The rear wall of a bench oven's case carries the mains parts and the exhaust fan. x is to the right as seen from the front, z up from the bench.
- Case outline: 310 mm wide, z = 12 to 177. Folded lips of base and cover lie behind the edges, with M3 threads at x = 0 and ±120, z = 18.5 and 170.5, and at x = ±148.5, z = 67, 92 and 151.
- Exhaust fan, 0.4 kg, inside: axis x = 0, z = 84, M4 holes in a 105 mm square. A 108 mm spigot is outside.
- Mains inlet: cut-out 27.5 x 31 mm at x = -86, z = 135; M3 screws 20 mm to either side.
- Rocker: cut-out 22 wide, 28.5 high, at x = -130, z = 135.
- Transformer, 0.2 kg, inside: M3 at x = 75 and 129, z = 141.
- Drawer catch, inside: M3 at x = -110.5, z = 31 and 41. It also earths the drawer, so its seat on the panel must be bare metal.
- Earth wires are bolted to its inside.
- Outer skin below 70 °C. 3,000 a year.

Twelve screws tie this panel to folded lips along its edges, and these lips stiffen it. It can therefore stay a flat blank with no bends of its own. I make it of 1 mm DC01 sheet, which is cheap, takes welded earth studs and is powder-coated afterwards. The catch's seat and all stud threads are masked from the powder, since they carry the earth. At 1.5 mm it would gain about 0.16 kg (40,200 mm² x 0.5 mm x 7.85 g/cm³), though the heaviest thing on it is a 0.4 kg fan.

Laser cutting makes the outline and every opening in one setting, so fan, inlet and rocker are placed true to each other without a die.

The edge holes are 4 mm for M3 screws. That gives 0.5 mm all round, which takes up the folding errors of two separate pieces. The fan's four holes are 4.5 mm, and the air opening is 108 mm, as wide as the spigot.

Transformer and catch are fitted from inside. Their four holes are 3 mm and take pressed-in studs whose heads end flush, so no screw heads show there and one hand can do the nuts.

CAD program (build123d, mm):

```python
"""Rear panel, drawn flat: y is the height above the bench (the brief's z); the outer face lies on z = 0 and the case's inside is toward +z."""

from build123d import *

SIDES = (-1, 1)
STEEL = 1.0
BEND = 2 * STEEL  # corner radius of the outline and of the inlet's cut-out
CLEAR = {2: 2.4, 2.5: 2.9, 3: 3.4, 3.5: 4, 4: 4.5}
SEAM_HOLE = 4
WIDTH = 310
HALF = WIDTH / 2
FOOT_H = 12
TOP_Z = 177
SCREW_INSET = 6.5
REAR_SCREW_X = (-120, 0, 120)
LOW_SCREWS = [(x, FOOT_H + SCREW_INSET) for x in REAR_SCREW_X] + [(s * (HALF - SCREW_INSET), 67) for s in SIDES]
HIGH_SCREWS = [(x, TOP_Z - SCREW_INSET) for x in REAR_SCREW_X] + [(s * (HALF - SCREW_INSET), z) for s in SIDES for z in (92, 151)]
BIG_FAN = dict(side=120, depth=25, pitch=105, hole=4.3, flange=4, bore=115, hub=64, strut=3.6)
BIG_FAN_Z = 84
BIG_FAN_HOLES = [(sx * BIG_FAN["pitch"] / 2, BIG_FAN_Z + sz * BIG_FAN["pitch"] / 2) for sx in SIDES for sz in SIDES]
SPIGOT_D = 108
INLET_X, INLET_Z, INLET_CUT, INLET_PITCH = -86, 135, (27.5, 31), 40  # IEC 60320 C14 with fuse
INLET_SCREWS = [(INLET_X + s * INLET_PITCH / 2, INLET_Z) for s in SIDES]
ROCKER_X = -130
ROCKER_CUT = (28.5, 22)
TRANSFORMER_X = 102
TRANSFORMER_Z = 141
TRANSFORMER_PITCH = 54
TRANSFORMER_STUDS = [(TRANSFORMER_X + s * TRANSFORMER_PITCH / 2, TRANSFORMER_Z) for s in SIDES]
CATCH_X = -110.5
CATCH_STUD_Z = (31, 41)
CATCH_STUDS = [(CATCH_X, z) for z in CATCH_STUD_Z]

with BuildPart() as panel:
    with BuildSketch():
        with Locations((0, (FOOT_H + TOP_Z) / 2)):
            RectangleRounded(WIDTH, TOP_Z - FOOT_H, BEND)
        with Locations((0, BIG_FAN_Z)):
            Circle(SPIGOT_D / 2, mode=Mode.SUBTRACT)
        with Locations(BIG_FAN_HOLES):
            Circle(CLEAR[4] / 2, mode=Mode.SUBTRACT)
        with Locations(LOW_SCREWS + HIGH_SCREWS):
            Circle(SEAM_HOLE / 2, mode=Mode.SUBTRACT)
        with Locations(INLET_SCREWS):
            Circle(CLEAR[3] / 2, mode=Mode.SUBTRACT)
        with Locations(TRANSFORMER_STUDS + CATCH_STUDS):
            Circle(3 / 2, mode=Mode.SUBTRACT)
        with Locations((INLET_X, INLET_Z)):
            RectangleRounded(*INLET_CUT, BEND, mode=Mode.SUBTRACT)
        with Locations((ROCKER_X, INLET_Z)):
            Rectangle(*ROCKER_CUT, rotation=90, mode=Mode.SUBTRACT)
    extrude(amount=STEEL)

result = panel.part
```
